The arm's swing axis needs an end stop that still allows at least 181° each way. Design the loose block that the turning dog pushes along a curved track in the base.

Measure radii from the swing axis and heights from the track's top face.
- Track: radius 294 to 362, 34 deep.
- Crush tubes: one at each end, 50 wide and 30 high on the track floor at mean radius 328. Their radial end faces stand 17° either side of the middle. The block must travel 11° each way.
- Keeper: an 8 mm plate on the top face, with a slot from radius 301.5 to 354.5 that ends 17° either side of the middle.
- Dog: radius 282 to 322, 50 wide, hanging from height 56 down to 18. Above 56 it widens into shoulders.

An overrun pushes with about 160 kN until a tube has folded by 35 mm. Otherwise the block is only nudged along. We need 200 a year.

The push arrives above the keeper and leaves through the tube below it, so the block wants to tip. That gives it two parts: a wide foot under the keeper and a narrower head through the slot.

- **Foot:** it spans 12°, which leaves 11° of travel each way between the tubes. Its ends are radial, so they meet the tube ends flat. It has 0.15 mm play at each side of the track and 0.3 mm under the keeper. About 7 mm of it lies under the keeper on each side.
- **Head:** 50 mm square, with about 1 mm or more to each side of the slot. It rises to 55 mm, so it overlaps the dog by 37 mm in height. It stops 1 mm below the dog's shoulders, which then hold it down.

The block is milled from C45: head and foot outline in one setting, then the sole. It is tumbled and blackened. The flat head meets the dog about 9° out of parallel, so a hard overrun may bruise an edge.

An overrun needs a longer slot in the keeper than the brief gives. The head's leading edge stands at 15.6° when the foot meets the tube, so it strikes a slot's end at 17° after about 8 mm of the 35 mm fold, and the keeper and its screws take the rest of the blow. A narrower head can't cure this, because the fold carries the block's own middle from 11° to 17.1°. The head's leading edge then reaches 21.7°. The keeper's designer is therefore asked to end the slot 23° either side of the middle, which leaves the head about 7 mm at full fold. About 20 mm of plate remains beyond each end of the slot. The block itself needs no change for it, but the stop must not be made until the keeper has the longer slot.

The model, in build123d:

```python
"""Stop block. z = 0 is the top of the track; its foot slides under the keeper"""

import math
from build123d import *

def polar(r, angle, about=(0, 0)):
    return about[0] + r * math.cos(math.radians(angle)), about[1] + r * math.sin(math.radians(angle))


def four(a, b, about=(0, 0)):
    return [(about[0] + i * a, about[1] + j * b) for i, j in ((1, 1), (-1, 1), (-1, -1), (1, -1))]


TRACK = (294, 362)
TRACK_DEPTH = 34
STOP_FOOT = 6
TRACK_R = sum(TRACK) / 2
STOP_BLOCK = (50, 55)
FOOT_PLAY = 0.3


def spot(axis, at, h):
    """The point that lies at h along an axis; at is (y, z), (x, z) or (x, y)."""
    return Vector({"x": (h, *at), "y": (at[0], h, at[1]), "z": (*at, h)}[axis])


def level(axis, h):
    return {"x": Plane.YZ.offset(h), "y": Plane.XZ.offset(-h), "z": Plane.XY.offset(h)}[axis]


def outline(corners, inset=0):
    """A closed line through corners (a, b, radius), moved inward by inset."""
    points = [Vector(c[:2]) for c in corners]
    hand = math.copysign(1, sum(p.cross(q).Z for p, q in zip(points, points[1:] + points[:1])))
    turns = []
    for k, corner in enumerate(corners):
        u, v = (points[k] - points[k - 1]).normalized(), (points[(k + 1) % len(points)] - points[k]).normalized()
        angle = math.atan2(u.cross(v).Z, u.dot(v)) * hand
        inward = Vector(0, 0, hand).cross((u + v).normalized())
        tip = points[k] + inward * (inset / math.cos(angle / 2))
        r = max(corner[2] - math.copysign(1, angle) * inset, 0.5) if len(corner) > 2 and corner[2] else 0
        leg = r * abs(math.tan(angle / 2))
        turns.append((tip - u * leg, tip + inward * math.copysign(r / math.cos(angle / 2) - r, angle), tip + v * leg, r))
    edges = []
    for k, (a, m, b, r) in enumerate(turns):
        edges += [Edge.make_line(turns[k - 1][2], a)] + ([Edge.make_three_point_arc(a, m, b)] if r else [])
    return Wire(edges)


def prism(corners, h0, h1, axis="z", mode=Mode.ADD):
    extrude(level(axis, h0) * Face(outline(corners)), abs(h1 - h0), dir=spot(axis, (0, 0), h1 - h0).normalized(), mode=mode)


def sector(r0, r1, half, corner):
    """A piece of a ring, so many degrees to each side of +x, with round corners."""
    inner, outer = ([Vector(*polar(r, s * half)) for s in (-1, 0, 1)] for r in (r0, r1))
    face = Face(Wire([Edge.make_three_point_arc(*outer), Edge.make_line(outer[2], inner[2]), Edge.make_three_point_arc(*inner[::-1]), Edge.make_line(inner[0], outer[0])]))
    return face.fillet_2d(corner, face.vertices())


def stop_foot():
    return sector(TRACK[0] + 0.15, TRACK[1] - 0.15, STOP_FOOT, 3)


def stop_head():
    return [(*q, 6) for q in four(STOP_BLOCK[0] / 2, STOP_BLOCK[0] / 2, (TRACK_R, 0))]


with BuildPart() as p:
    extrude(Pos(0, 0, -TRACK_DEPTH) * stop_foot(), TRACK_DEPTH - FOOT_PLAY)
    prism(stop_head(), -FOOT_PLAY, STOP_BLOCK[1])

result = p.part
```
